At the end of each arm of a spraying drone, one part holds the motor, its speed controller and a nozzle. The datum is the point where the rotor's axis crosses the arm's. A 40 mm carbon tube arrives from inboard, with a 4.9 mm rivet hole drilled in its top, 82 mm from the datum. The motor's base, 86 mm across, sits 23 mm above the datum on four M4 threads at (±18, ±30), with its leads coming down 36.5 mm inboard. It draws cooling air through a ring-shaped opening in its underside, 30 to 54 mm across. The nozzle's stem sits 29 mm below, on two M3 screws 28.4 mm apart along the arm, round a 20 mm hole for a 6 mm hose. The controller, 84 x 35 x 19 mm, must be housed and cooled, and its plugs reached from the outer end, which a lamp cover with a 38.8 mm spigot closes. The rotor pulls 185 N and twists with 7.6 N·m. 1,200 a year.

Tube, controller and lamp cover all lie along the arm, so one section can serve them: a finned 6061 extrusion, cut 128 mm long.

Its bore is 39 mm with two flats 35.8 mm apart, which hold the controller and draw off its heat to four fins a side. An extruded width like this varies by about 0.3 mm either way, so flats set 35.2 mm apart for a close fit could come out at 34.9 mm, and many controllers would not go in. At 35.8 mm they all do, and heat-conducting silicone fills the 0.25 to 0.55 mm left on each side. About 10 mm stays free above the controller for the motor's leads and below it for the hose.

A 4 mm deck on top carries the motor. It is 70 mm wide under the motor and milled away inboard. A keel, 26 mm wide, gives the nozzle's screws their thread.

The inboard end is bored to 40.1 mm, 38 mm deep, and slit through the keel, so two M4 screws clamp it on the tube. Thrust bends this grip with about 185 × 0.081 = 15 N·m. A 4.9 mm hole on top takes a rivet that sets the rotor's axis upright. At the outer end the bore is opened to a full 39 mm round for the lamp cover.

The part in CadQuery (millimetres):

```python
"""Motor pod."""

import math

import cadquery as cq

BOTH = (1, -1)
M3 = 3
M4 = 4
M4_CLEAR = 4.5
TUBE_D = 40
SLIT = 2.5
LEAD_IN = 0.5
POD_IN, POD_OUT, POD_R, POD_BORE, POD_SOCKET = 100, 28, 23, 39, 38
POD_DECK, DECK_T, DECK_W, DECK_NECK, WING_IN, KEEL_W, KEEL_Z = 23, 4, 70, 34, 40, 26, -29
POD_SCREWS, POD_SCREW_Z, POD_GRIP, HOSE_HOLE = (-91, -73), -24.5, TUBE_D + 0.1, 20
RIVET_X = -82
RIVET_HOLE = 4.9
PHASE_X = -36.5
PHASE_HOLE = 9.5
DECK_VENTS = (22, 8)
ESC = (84, 35, 19)
ESC_END = 24
ESC_BED = 0.4  # silicone on each side of the controller, as the extruded width varies by 0.3 either way
MOTOR_SCREWS = [(s * 18, t * 30) for s in BOTH for t in BOTH]
STEM_PCD = 28.4


def rounded_bar(w, h, r, z=0):
    """A bar as long as the pod, with its centre at height z and its long edges rounded."""
    return (
        cq.Workplane("YZ", origin=(-POD_IN, 0, z))
        .rect(w, h)
        .extrude(POD_IN + POD_OUT)
        .edges("|X")
        .fillet(r)
    )


def pod_hollow():
    """The bore, with two flats and four corners for the speed controller; leads pass above it, and the hose below."""
    end = cq.Workplane("YZ", origin=(-POD_IN, 0, 0))
    flats = end.rect(ESC[1] + 2 * ESC_BED, 2 * POD_BORE).extrude(POD_IN + POD_OUT)
    return (
        end.circle(POD_BORE / 2)
        .extrude(POD_IN + POD_OUT)
        .intersect(flats)
        .union(rounded_bar(ESC[1] + 2 * ESC_BED, ESC[2] + 2 * ESC_BED, 1 + ESC_BED))  # its corners stay inside the tube's socket
    )


def pod_body():
    neck = DECK_NECK / 2
    neck_z = math.sqrt(POD_R**2 - neck**2)  # where the neck meets the round body
    body = (
        cq.Workplane("YZ", origin=(-POD_IN, 0, 0))
        .moveTo(neck, POD_DECK)
        .lineTo(neck, neck_z)
        .threePointArc((0, -POD_R), (-neck, neck_z))
        .lineTo(-neck, POD_DECK)
        .close()
        .extrude(POD_IN + POD_OUT)
        .union(rounded_bar(DECK_W, DECK_T, 1, POD_DECK - DECK_T / 2))
        .union(rounded_bar(KEEL_W, -KEEL_Z, 1.5, KEEL_Z / 2))
    )
    for z, w in ((6, 50), (0, 51), (-6, 50), (-12, 46)):  # cooling fins
        body = body.union(rounded_bar(w, 2.4, 0.8, z))
    return body.cut(pod_hollow())


def wing_cut(side):
    neck, far = side * DECK_NECK / 2, side * (DECK_NECK / 2 + 60)
    depth = DECK_T + 0.5
    return (
        cq.Workplane("XY", origin=(0, 0, POD_DECK))
        .polyline([(-2 * POD_IN, neck), (-WING_IN, neck), (0, far), (-2 * POD_IN, far)])
        .close()
        .extrude(-depth)
        .edges(cq.selectors.NearestToPointSelector((-WING_IN, neck, POD_DECK - depth / 2)))
        .fillet(8)
    )


socket = (
    cq.Workplane("XY")
    .polyline([
        (-POD_IN, 0),
        (-POD_IN, POD_GRIP / 2 + LEAD_IN),
        (LEAD_IN - POD_IN, POD_GRIP / 2),
        (POD_SOCKET - POD_IN, POD_GRIP / 2),
        (POD_SOCKET - POD_IN, 0),
    ])
    .close()
    .revolve(360, (0, 0, 0), (1, 0, 0))
)
lamp_seat = cq.Workplane("YZ", origin=(ESC_END, 0, 0)).circle(POD_BORE / 2).extrude(POD_OUT - ESC_END)

pod = pod_body().cut(socket)
pod = pod.cut(lamp_seat)  # seat of the lamp cover
for s in BOTH:  # the wings end under the motor
    pod = pod.cut(wing_cut(s))
pod = pod.cut(cq.Workplane("XY").center(-POD_IN, 0).slot2D(2 * (POD_SOCKET - 2), SLIT).extrude(KEEL_Z))

deck = cq.Workplane("XY", origin=(0, 0, POD_DECK))
keel = cq.Workplane("XY", origin=(0, 0, KEEL_Z))
middle = cq.Workplane("XZ")
screws = [(x, POD_SCREW_Z) for x in POD_SCREWS]

pod = (
    pod.cut(deck.pushPoints(MOTOR_SCREWS).circle(M4_CLEAR / 2).extrude(-(DECK_T + 1)))
    .cut(deck.pushPoints([(PHASE_X, 0)]).circle(PHASE_HOLE / 2).extrude(-8))
    .cut(keel.circle(HOSE_HOLE / 2).extrude(13))
    .cut(deck.pushPoints([(RIVET_X, 0)]).circle(RIVET_HOLE / 2).extrude(-6))
    .cut(deck.pushPoints([(0, s * DECK_VENTS[0]) for s in BOTH]).circle(DECK_VENTS[1] / 2).extrude(-(DECK_T + 1)))  # cooling air for the stator
    .cut(keel.pushPoints([(s * STEM_PCD / 2, 0) for s in BOTH]).circle(M3 / 2).extrude(10))  # nozzle mount: two M3 on a 28.4 circle
    .cut(middle.pushPoints(screws).circle(M4_CLEAR / 2).extrude(KEEL_W / 2))
    .cut(middle.pushPoints(screws).circle(M4 / 2).extrude(-KEEL_W / 2))
)

result = pod
```
